Water leaves a moulded polyethylene tank through this connection, at about 29 l/min, on its way to a pump. There is no pressure beyond the tank's own half metre of water.

The tank is round, with its wall between radii 205 and 210 mm. A 45 mm hole goes through it, parallel to y, 53 mm to one side of the tank's axis. Foam covers the wall out to radius 220. A brass elbow with an R1 taper thread, 14 mm engaged, screws in along the hole; its shoulder comes 238 mm from the tank's axis, measured along y. The elbow is turned until it faces its hose, so the connection must stand some torque and can't rely on a seal that may loosen. Water is 9 to 25 °C with up to 30% glycol. 400 needed each year.

A joint that can't loosen means a weld, and polyethylene welds only to its own kind. So this is a socket turned from HDPE bar, 45 mm in diameter to fill the hole, and hot-gas welded to the wall.

It is 50 mm long. The inner end lies 188 mm from the tank's axis. The curved wall's inner face is nearest at the far side of the hole, at 190.6 mm, so the socket stands through the wall all round. The outer end gives the elbow its place at 238 mm, clear of the foam.

The mouth has a G1 thread, 19 mm deep with a 4 mm relief behind it, so the elbow's 14 mm never reach the end. About 6 mm of wall stays round the thread, against splitting by the taper; the tightening torque should still be tried on samples.

Behind the thread the bore is 25 mm, where the water moves at 1 m/s.

The part in build123d (millimetres):

```python
"""Tank outlet; z = 0 is its inner end, 188 from the tank's axis, and z runs outward.

TANK_PORT_Y and PUMP are places in the whole machine, where the tank's axis lies at y = -40.
"""

from build123d import *

CUT = Mode.SUBTRACT
G1 = 33.25
G1_CORE = 31
G1_TAPPED = 19
G1_RELIEF = 4
MOUTH_CHAMFER = 0.5
TANK_PORT_Y = 148
SOCKET_D = 45
PUMP = (-103, 232, 240)
HOSE_BORE = 25
ELBOW = 34


def outline(*points):
    """A closed outline through (x, y) or (x, y, corner radius)."""
    with BuildSketch() as sketch:
        with BuildLine():
            Polyline(*[p[:2] for p in points], close=True)
        make_face()
        for p in points:
            if len(p) > 2:
                fillet(sketch.vertices().sort_by_distance((*p[:2], 0))[0], p[2])
    return sketch.sketch


def prism(sketch, plane, start, end, mode=Mode.ADD):
    extrude(plane.offset(start) * sketch, end - start, dir=plane.z_dir, mode=mode)


def circles(d, spots=((0, 0),), bore=0):
    with BuildSketch() as sketch:
        with Locations(*[s[:2] for s in spots]):
            Circle(d / 2)
            if bore:
                Circle(bore / 2, mode=CUT)
    return sketch.sketch


def disc(d, start, end, plane=Plane.XY, bore=0, mode=Mode.ADD):
    prism(circles(d, bore=bore), plane, start, end, mode)


def turned(*profile, plane=Plane.XY, mode=Mode.ADD):
    """Revolves (radius, height) or (radius, height, corner radius) about the plane's normal."""
    revolve(plane.location * (Plane.XZ * outline(*profile)), Axis(plane.origin, plane.z_dir), mode=mode)


def g1_port(mouth, tapped_to=G1_TAPPED):
    """ISO 228 G1 female behind a plane."""
    r, core, drilled = G1 / 2, G1_CORE / 2, tapped_to + G1_RELIEF
    turned((0, 0), (r + MOUTH_CHAMFER, 0), (r, -MOUTH_CHAMFER), (r, -tapped_to), (core, -tapped_to), (core, -drilled), (0, -drilled), plane=mouth, mode=CUT)


mouth = PUMP[1] - ELBOW

length = mouth - TANK_PORT_Y
with BuildPart() as p:
    disc(SOCKET_D, 0, length, bore=HOSE_BORE)
    g1_port(Plane.XY.offset(length))

result = p.part
```
